- Guides a 7 kg plug-in battery down into a drone's bay and carries half its weight; one stands on each side wall. 4,000 a year.
- Datum: a level line on the wall's face, 1.3 above its top edge. The wall is 130 high and 4 thick, and leans 1° away from the battery going down.
- The battery's side has a vertical channel 30.5 wide and 6.75 deep, whose floor is 32.25 from the datum. The channel's foot flares.
- The battery's head overhangs the channel to within 8 of the wall. Its underside must come to rest level with the datum.
- The wall has two 10 mm tool holes to be closed, about 5 off the guide's centreline, 10 and 59 down.
- Allow 3 g in a landing: about 105 N down on each guide.
- Loaded in a hurry, with gloves, in dust and spray.

A gloved user won't line up a 7 kg pack exactly, so the top of the rail does it. The rail is 30 wide at its front, which leaves 0.25 a side at the channel's floor; its 0.6° draft takes that down to 0.18 at the channel's mouth. Over the top 12 mm its sides draw in by 6 each, and its front face slopes back by 6.

The rail reaches 32 from the wall, and its flat top carries the battery's head. Even at that top's front edge, 26 from the wall, 105 N makes only 2.7 N·m, which two M4 screws 70 apart hold with 39 N.

It is moulded in PA6-GF30. A solid rail would sink and warp, so it is hollowed from the battery's side, with 3 mm walls, one cross rib and a 4 mm back. The pocket draws toward the battery and the screw holes toward the wall, along one line, so no slide is needed, and the screws go in through the pocket. The back covers both tool holes. Its mounting face follows the wall's 1°, which keeps the rail plumb.

The part in build123d (millimetres):

```python
"""Battery guide. Runs in a channel of the pack, and carries its head on z = 0"""

import math
from build123d import *

DRAFT = 1.0
BODY_WALL = 4
COVER_FILLET = 1.25
BAY_HALF = 112
BATTERY_HEAD_HALF = 104
GUIDE_TIP = 80
GUIDE_W = 30
GUIDE_L = 110
GUIDE_WALL = 3
GUIDE_LEAD = 6
GUIDE_BOLTS = (-25, -95)


def sin(degrees):
    return math.sin(math.radians(degrees))


def cos(degrees):
    return math.cos(math.radians(degrees))


def tan(degrees):
    return math.tan(math.radians(degrees))


def rod(a, b, d, d_end=None):
    """A cylinder or cone from a to b."""
    a, b = Vector(a), Vector(b)
    plane = Plane(origin=a, z_dir=b - a)
    if d_end is None:
        return Solid.make_cylinder(d / 2, (b - a).length, plane)
    return Solid.make_cone(d / 2, d_end / 2, (b - a).length, plane)


def drafted(a, b, d, draft=DRAFT):
    """A boss or core pin of diameter d at a, which narrows toward b (widens, with a negative draft)."""
    return rod(a, b, d, d - 2 * tan(draft) * (Vector(b) - Vector(a)).length)


def rect(x0, x1, y0, y1):
    return [(x0, y0), (x1, y0), (x1, y1), (x0, y1)]


def both_sides(half):
    """An outline from its +x half, which runs from front to back."""
    return half + [(-x, y) for x, y in half[::-1] if x]


def inset(outline, by):
    """An anticlockwise outline with each edge moved inward."""
    points = [Vector(*p) for p in outline]
    normals = [Vector(a.Y - b.Y, b.X - a.X).normalized() for a, b in zip(points, points[1:] + points[:1])]
    corners = []
    for k, p in enumerate(points):
        m, n = normals[k - 1], normals[k]
        cross = m.X * n.Y - m.Y * n.X
        corners.append((p.X + (by[k - 1] * n.Y - by[k] * m.Y) / cross, p.Y + (by[k] * m.X - by[k - 1] * n.X) / cross))
    return corners


def walls(outline, z0, z1, lean, at=None, wall=0.0, plane=Plane.XY):
    """A drafted prism. The outline holds at height `at`; its sides lean outward going up, and stand `wall` further in."""
    leans = lean if isinstance(lean, list) else [lean] * len(outline)
    at = z0 if at is None else at
    rims = [[(x, y, z) for x, y in inset(outline, [wall / cos(a) - (z - at) * tan(a) for a in leans])] for z in (z0, z1)]
    return Solid.make_loft([Wire.make_polygon([plane.from_local_coords(p) for p in rim]) for rim in rims], ruled=True)


def creases(body, kind):
    """A body's inside (kind -1) or outside (kind 1) corners, where its faces turn by more than 15 degrees."""
    normals = {}
    for face in body.faces():
        for edge in face.edges():
            normals.setdefault(edge, []).append(face.normal_at(edge @ 0.5))
    return ShapeList(edge for edge, n in normals.items() if kind * n[0].cross(n[-1]).dot(edge % 0.5) > sin(15))


def cut(*solids):
    add(list(solids), mode=Mode.SUBTRACT)


GUIDE_SEAT = Plane((0, 0, 0), x_dir=(0, -1, 0), z_dir=(-cos(DRAFT), 0, -sin(DRAFT)))  # on the drafted wall of the bay
GUIDE_REACH = BAY_HALF - GUIDE_TIP


def guide_body(wall=0.0):
    """A plumb rail with a pointed top, which reaches from the bay's wall along -X."""
    half, top = GUIDE_W / 2, (GUIDE_TIP - BATTERY_HEAD_HALF) * tan(0.6)
    outline = both_sides([(half, -GUIDE_L), (half, -2 * GUIDE_LEAD), (half - GUIDE_LEAD, top)])
    rail = walls(outline, -GUIDE_REACH - wall, 5, -0.6 if wall else 0.6, -GUIDE_REACH, wall, Plane.YZ)
    return rail.split(GUIDE_SEAT.offset(BODY_WALL if wall else 0), Keep.TOP)


with BuildPart() as part:
    add(guide_body())
    split(bisect_by=Plane((GUIDE_LEAD - GUIDE_REACH, 0, 0), z_dir=(2, 0, -1)), keep=Keep.TOP)
    cut(guide_body(GUIDE_WALL).cut(walls(rect(-GUIDE_W, GUIDE_W, -GUIDE_L / 2 - 1.2, -GUIDE_L / 2 + 1.2), -GUIDE_REACH - 5, 5, 0.6, -GUIDE_REACH, plane=Plane.YZ)))
    fillet(creases(part.part, -1), COVER_FILLET)
    cut(*[drafted(GUIDE_SEAT.from_local_coords((0, z, BODY_WALL + 1)), GUIDE_SEAT.from_local_coords((0, z, 0)) + (1, 0, 0), 4.5, -2) for z in GUIDE_BOLTS])

result = part.part
```
